The tool hangs from the tip of the robot's arm on an upright bar. Zero is the tip's axis.

The tip's clamp takes a bar 65 wide and 40 deep, between +31 and -31. A plate in front adds four M6 screws on the centre line at +23, -17, -57 and -97. Users want to reset the bar up or down by up to 80 mm, in steps. The tool unit screws on below, at -357, by four M4 at ±14 in depth and ±28 in width. A sheet cap closes the top at +170, with two M4 in front at 149, 18 to each side, and one M3 in the far side (+y) at 149, 4.5 behind the bar's middle. Three 6 mm air tubes and a 4 mm cable come in at the top and must leave at the back, about 20 above the lower end, unseen in between.

The load is 6 kg, 495 below the tip, shaken fore and aft at 21 m/s². 200 a year.

Tubes inside, threads along the front and screws in the end all suit one hollow section. The year's 105 m are extruded in 6063 and sawn to 527.

The front wall is 6 thick, because M6 threads go into it; the back needs only 3. Each corner holds a 3.3 port, tapped M4 at the lower end for the tool unit, so no end block is needed. Shallow flutes run down the outside.

Eight M6 holes at a pitch of 40 run from -177 to 103. The plate uses four at a time, so the bar can go 40 or 80 either way. Two more sit near the foot, at -343 and -325, and two M3 in the near side at the same heights; no other part of the robot is fixed to these four. The tubes leave by a 25 mm hole in the back wall at -335.

The shaking force is 6 x 21 = 126 N, 464 below the clamp: 58 N m on about 9,300 mm³, or 6 MPa. It bends the bar by about 0.3 mm.

The model, in build123d:

```python
"""Wrist bar."""

from build123d import *

def grid(first, second):
    return [(a, b) for a in first for b in second]


def both(size):
    return (-size, size)


def row(first, pitch, count):
    return [first + pitch * k for k in range(count)]


PITCH = {3: 0.5, 4: 0.7, 5: 0.8, 6: 1, 8: 1.25, 10: 1.5, 12: 1.75}
BAR_D, BAR_W, BAR_Z, BAR_PITCH = 40, 65, (-357, 170), 40
BAR_HOLES = row(-177, BAR_PITCH, 8)
BAR_FOOT_HOLES = (-343, -325)
BAR_PORTS, BAR_WALL, BAR_OUTLET_Z, BAR_OUTLET_D = grid(both(14), both(28)), 3, -335, 25
HEAD_SCREWS = grid(both(18), (149,))
HEAD_STAY = [(-4.5, 149)]  # in the far side
XP = (1, 0, 0)
XN = (-1, 0, 0)
YP = (0, 1, 0)
YN = (0, -1, 0)
UP = (0, 0, 1)
FROM_BASE = (Align.CENTER, Align.CENTER, Align.MIN)
CUT = Mode.SUBTRACT


def on_x(x, spots):
    return [(x, a, b) for a, b in spots]


def on_y(y, spots):
    return [(a, y, b) for a, b in spots]


def on_z(z, spots):
    return [(a, b, z) for a, b in spots]


def facing(point, way):
    return Plane(point, z_dir=way).location


def boss(points, way, diameter, length, mode=Mode.ADD):
    with Locations(*[facing(p, way) for p in points]):
        Cylinder(diameter / 2, length, align=FROM_BASE, mode=mode)


def drill(points, way, diameter, depth):
    boss(points, way, diameter, depth, CUT)


def tap(points, way, m, depth, blind=False):
    """A thread at its major diameter; a blind one has its tap drill two pitches deeper."""
    drill(points, way, m, depth)
    if blind:
        drill(points, way, round(m - PITCH[m], 1), depth + 2 * PITCH[m])


def outline(plane, corners, radius=0):
    """A face from corners (u, v) or (u, v, radius); radius rounds those that have none of their own."""
    face = Face(Wire.make_polygon([c[:2] for c in corners]))
    for c in corners:
        if r := c[2] if len(c) > 2 else radius:
            face = face.fillet_2d(r, [face.vertices().sort_by_distance((c[0], c[1], 0))[0]])
    return plane * face


def bar_section():
    """The extrusion: fluted outside, a thick front wall for the threads, a screw port in each corner."""
    d, w = BAR_D / 2, BAR_W / 2
    with BuildSketch() as section:
        RectangleRounded(BAR_D, BAR_W, 1.5)
        with Locations(*grid((-9, 0, 9), both(w)), *grid((d,), both(14))):
            Circle(1.2, mode=CUT)
        half = [(BAR_WALL - d, 23), (-10, 23), (-10, w - 3.5), (10, w - 3.5), (10, 23), (d - 6, 23)]
        add(outline(Plane.XY, [(x, -y) for x, y in half] + half[::-1], 1.5), mode=CUT)
        with Locations(*BAR_PORTS):
            Circle(3.3 / 2, mode=CUT)
    return section.sketch


with BuildPart() as bar:
    extrude(Pos(0, 0, BAR_Z[0]) * bar_section(), BAR_Z[1] - BAR_Z[0], dir=UP)
    tap(on_z(BAR_Z[0], BAR_PORTS), UP, 4, 14)
    tap(on_x(BAR_D / 2, grid((0,), [*BAR_HOLES, *BAR_FOOT_HOLES])), XN, 6, 7)
    tap(on_y(-BAR_W / 2, grid((HEAD_STAY[0][0],), BAR_FOOT_HOLES)), YP, 3, 4)
    tap(on_x(BAR_D / 2, HEAD_SCREWS), XN, 4, 7)
    tap(on_y(BAR_W / 2, HEAD_STAY), YN, 3, 4)
    drill([(-BAR_D / 2, 0, BAR_OUTLET_Z)], XP, BAR_OUTLET_D, BAR_WALL)  # the tubes' way out

result = bar.part
```
